- Closes the back of a 400 V overload relay whose heaters run at about 100 °C; 50,000 a year.
- Datum: joint with the case; x from the middle pole, z from the underside, inside towards -y.
- Case outline: x -22 to 50, z 0 to 70.5. M3 threads at (-5.7, 15) and (46, 42); an M4 fixing screw passes at (22, 18.5).
- Three copper links leave at z 62 to 63.5. Inside they are 6 mm wide at x 0 and ±14; outside, their 10 mm forks sit at x 0 and ±22. The lid goes on over the forks. Inside, each link runs down at y -2.7 to -4.2 and must not turn on its single screw.
- A plunger at x 40.5, shoulder at z 30, jumps up and must stop after 3 mm; spring force 3 N at the start.
- A reset stem, 3 mm wide, slides at x 40.5 with its back at y -13, from z 44 up at y -14, and needs backing near z 36.
- At the joint the case is open at three pole chambers, 12 mm wide at x 0 and ±14. Above each, a gap 11.8 mm wide at z 63.5 to 65.3 leads to the floor of a terminal bay. The reset stem goes in by a slot 3.7 mm wide, from z 62 to the top; up to x 40.5 a scale plate covers it from z 70. The lid must close these gaps and the slot.

Hot, live parts lie just behind this cover, so it is phenolic. Compression moulding forms the plate and all its inner features in one draw along y.

- The plate is 2.5 mm thick and matches the case outline. Two 3.4 mm holes take the M3 screws and one of 4.5 mm passes the fixing screw.
- Slots 2.1 mm high pass the link forks. The outer two span both link and fork, because those forks are offset by 8 mm; the left one is open at the plate's edge. The gaps round the links also let warm air out.
- Ribs stand 0.1 mm from each side of a link, at z 55 to 60, and stop it turning when its terminal is tightened.
- A 3 mm deep block has its lower face at z 33, which ends the plunger's jump after 3 mm.
- A longer block reaches y -12.8, 0.2 mm behind the reset stem, so the stem can't bend away from its work.
- Low spigots enter the three pole chambers and locate the lid.
- Three thin tongues close the gaps at the terminal bays' floors, and a deeper block fills the slot behind the reset stem.

CAD program (build123d, mm):

```python
"""Relay lid."""

from build123d import *

DRAFT = 1
CUT = Mode.SUBTRACT
SIDES = (-1, 1)
FREE_HOLE = 4.5
BASE_H = 53
PITCH = 22
POLES = (-PITCH, 0, PITCH)
BODY_H = 32
DECK_Z = BASE_H + BODY_H
CONTACT_W = 10
CONTACT_T = 2
BED_H = 1
CONTACT_Z = DECK_Z + BED_H
PLATE_T = 1.5
RELAY_AT = Vector(0, -52, 26)
CASE_X = (-22, 50)
CASE_H = 70.5
WALL = 2.5
RELAY_PITCH, BAY_W, BAY_Z = 14, 12, 63.5
RELAY_POLES = (-RELAY_PITCH, 0, RELAY_PITCH)
OUTPUT_Y = -9.5
RELAY_SCREW = (22, 18.5)
LID_SCREWS = [(-5.7, 15), (46, 42)]
SCALE_Z = 70
BUTTON_X = 40.5
WELL_Y = -13.5
WELL_Z = 64
LINK_W = 6
LINK_T = 1.5
LINK_Y = -4.2
LINK_Z = CONTACT_Z + CONTACT_T - RELAY_AT.Z
LEDGE_Z = 27
PLUNGER_JUMP = 3
CAM_Y = -13


def pm(half, middle=0):
    return middle - half, middle + half


def drafted(outline, span, axis="z", mode=Mode.ADD, draft=DRAFT):
    """Extrudes an outline along an axis from span[0] to span[1], narrowing by the draft."""
    plane, way = {"x": (Plane.YZ, 1), "y": (Plane.XZ, -1), "z": (Plane.XY, 1)}[axis]
    start, end = (way * s for s in span)
    face = outline.faces()[0]
    solid = Solid.extrude_taper(face, (0, 0, abs(end - start)), draft) if draft else Solid.extrude(face, (0, 0, abs(end - start)))
    return add(plane * Pos(0, 0, start) * (solid if end > start else solid.mirror(Plane.XY)), mode=mode)


def block(x, y, z, axis="z", r=0, mode=Mode.ADD, draft=DRAFT):
    """A drafted block between limits; it is widest at the first limit on its axis."""
    span, u, v = {"x": (x, y, z), "y": (y, x, z), "z": (z, x, y)}[axis]
    return prism([(u[0], v[0]), (u[1], v[0]), (u[1], v[1]), (u[0], v[1])], span, axis, r, mode, draft)


def box(x, y, z, axis="z", r=0, mode=Mode.ADD):
    return block(x, y, z, axis, r, mode, draft=0)


def prism(points, span, axis="z", r=0, mode=Mode.ADD, draft=DRAFT):
    anticlockwise = sum(a[0] * b[1] - a[1] * b[0] for a, b in zip(points, points[1:] + points[:1])) > 0
    with BuildSketch() as outline:
        Polygon(*(points if anticlockwise else points[::-1]), align=None)
        if r:
            fillet(outline.vertices(), r)
    return drafted(outline.sketch, span, axis, mode, draft)


def boss(at, d, span, axis="z", mode=Mode.ADD, draft=DRAFT):
    with BuildSketch() as outline:
        with Locations(at):
            Circle(d / 2)
    return drafted(outline.sketch, span, axis, mode, draft)


def bore(at, d, span, axis="z"):
    return boss(at, d, span, axis, CUT, draft=0)


with BuildPart() as lid:
    block(CASE_X, (0, WALL), (0, CASE_H), "y")
    block(pm(1.65, BUTTON_X), (0, WELL_Y - 0.3), (WELL_Z - 2, SCALE_Z), "y", draft=0.5)  # closes the stem's slot
    block((BUTTON_X + 0.2, BUTTON_X + 1.65), (0, WELL_Y), (SCALE_Z - 1, CASE_H), "y", draft=0.5)
    block((BUTTON_X, BUTTON_X + 3), (0, CAM_Y + 0.2), (35, 37.7), "y")  # backs the button
    box(pm(2, BUTTON_X), (0, -3), (LEDGE_Z + 3 + PLUNGER_JUMP, 36))  # stops the plunger
    for x, fork in zip(RELAY_POLES, POLES):
        box(pm(BAY_W / 2 - 0.2, x), (0, -1.5), (22, 26))  # spigot
        block(pm(BAY_W / 2 - 0.3, x), (0, OUTPUT_Y + 4.4), (BAY_Z + 0.3, BAY_Z + PLATE_T + 0.15), "y", draft=0.5)  # closes the bay's floor
        for s in SIDES:  # ribs keep the link from turning on its screw
            block(pm(0.9, x + s * (LINK_W / 2 + 1)), (0, LINK_Y), (LINK_Z - 7, LINK_Z - 2), "y", draft=0.5)
        slot = min(x - LINK_W / 2, fork - CONTACT_W / 2) - 0.3, max(x + LINK_W / 2, fork + CONTACT_W / 2) + 0.3
        box(slot, (0, WALL), (LINK_Z - 0.3, LINK_Z + LINK_T + 0.3), mode=CUT)  # passes the fork and lets warm air out
    for at in LID_SCREWS:
        bore(at, 3.4, (0, WALL), "y")
    bore(RELAY_SCREW, FREE_HOLE, (0, WALL), "y")

result = lid.part
```
